- Two of these keep the side plates of a hold-down arm parallel between its pivot and its wheel.
- The plates are 10 mm thick with their inner faces 90 mm apart. A hub at the pivot and an axle at the wheel hold the same distance.
- Places, from the pivot, along the arm and across it: 228 and −85 mm; 580 and −101 mm. Each plate has a 13 mm hole there.
- The wheel, 250 mm across and 75 mm wide, turns between the plates at 850 mm.
- The wheel's load, at most 2720 N × 0.21 m/0.85 m = 672 N plus the arm's weight, runs along the plates. The spacer only keeps them from closing or spreading.
- Press shop, indoors.
- Needed: 240 a year.

A plain round bar does this job: C45, 25 mm across, turned and faced to 90 mm. The length is the size that matters. It has to match the hub and the wheel's axle, or the bolts would bow the plates, and the 75 mm wheel has only 7.5 mm of room on each side.

Both ends are tapped M12, 26 mm deep. An M12 x 30 bolt through the 10 mm plate reaches 20 mm in, so it clamps before it bottoms. Separate bolts at each end also let one plate come off while the other stays on.

With 0.5 mm chamfers, 25 mm leaves a seat 5.5 mm wide round the plate's 13 mm hole, and 6.5 mm of wall round the thread. The bar is painted.

The model, in build123d:

```python
"""Arm spacer."""

from math import acos, sin, tan
from build123d import *

ARM_GAP = 90
CUT = Mode.SUBTRACT
RIGHT = (1, 0, 0)
BACK = (0, 1, 0)
UP = (0, 0, 1)
DOWN = (0, 0, -1)
SIDES = (-1, 1)


def facing(way, x=0, y=0, z=0):
    """A place whose z axis points along way."""
    return Location(Plane((x, y, z), x_dir=BACK if way[0] else RIGHT, z_dir=way))


def contour(*corners, mode=Mode.ADD):
    """Sketches a closed outline; a corner's third value is its radius."""
    runs = []
    for before, here, after in zip(corners[-1:] + corners[:-1], corners, corners[1:] + corners[:1]):
        p = Vector(here[:2])
        if len(here) == 2:
            runs.append([p])
            continue
        a, b = (Vector(before[:2]) - p).normalized(), (Vector(after[:2]) - p).normalized()
        half, r = acos(a.dot(b)) / 2, here[2]
        runs.append([p + a * r / tan(half), p + (a + b).normalized() * (r / sin(half) - r), p + b * r / tan(half)])
    edges = []
    for run, following in zip(runs, runs[1:] + runs[:1]):
        if len(run) == 3:
            edges.append(Edge.make_three_point_arc(*run))
        if (run[-1] - following[0]).length > 1e-6:
            edges.append(Edge.make_line(run[-1], following[0]))
    add(Face(Wire(edges)), mode=mode)


def bosses(d, places, way, length, mode=Mode.ADD):
    with Locations(*[facing(way, *p) for p in places]):
        Cylinder(d / 2, length, align=(Align.CENTER, Align.CENTER, Align.MIN), mode=mode)


def drill(d, places, way, depth):
    bosses(d, places, way, depth, CUT)


def turned(*profile, mode=Mode.ADD):
    """Revolves a profile of (diameter, z) corners about z."""
    with BuildSketch(Plane.XZ, mode=Mode.PRIVATE) as section:
        contour(*[(c[0] / 2, *c[1:]) for c in profile])
    revolve(section.sketch, Axis.Z, mode=mode)


def stepped(start, *steps, bore=0, lead=1, mouth=0, root=0, mode=Mode.ADD):
    """A shaft along z from start; each step is a diameter and the z where it ends.

    lead: chamfer of ends and shoulders; mouth: that of the bore; root: radius under high shoulders. A step of less than 0.2 is a short cone.
    """
    def corner(d, z, neighbour, way):
        if lead and d - neighbour > 2 * lead:
            return [(d - 2 * lead, z), (d, z + way * lead)][::way]
        if 0 < d - neighbour < 0.2:
            return [(d, z + way)]
        return [(d, z, root) if root and neighbour - d > 8 * root else (d, z)]

    profile, z = [], start
    sizes = [0, *[d for d, _ in steps], 0]
    for before, (d, end), after in zip(sizes, steps, sizes[2:]):
        profile += corner(d, z, before, 1) + corner(d, end, after, -1)
        z = end
    turned(*profile, (bore + 2 * mouth, z), (bore, z - mouth), (bore, start + mouth), (bore + 2 * mouth, start), mode=mode)


def tie_bar(length, thread, *steps, lead=0.5):
    """A round bar about z = 0, tapped at both ends."""
    with BuildPart() as bar:
        stepped(-length / 2, *steps, lead=lead)
        for s, way in zip(SIDES, (UP, DOWN)):
            drill(thread, [(0, 0, s * length / 2)], way, 26)
    return bar.part


result = tie_bar(ARM_GAP, 12, (25, ARM_GAP / 2))
```
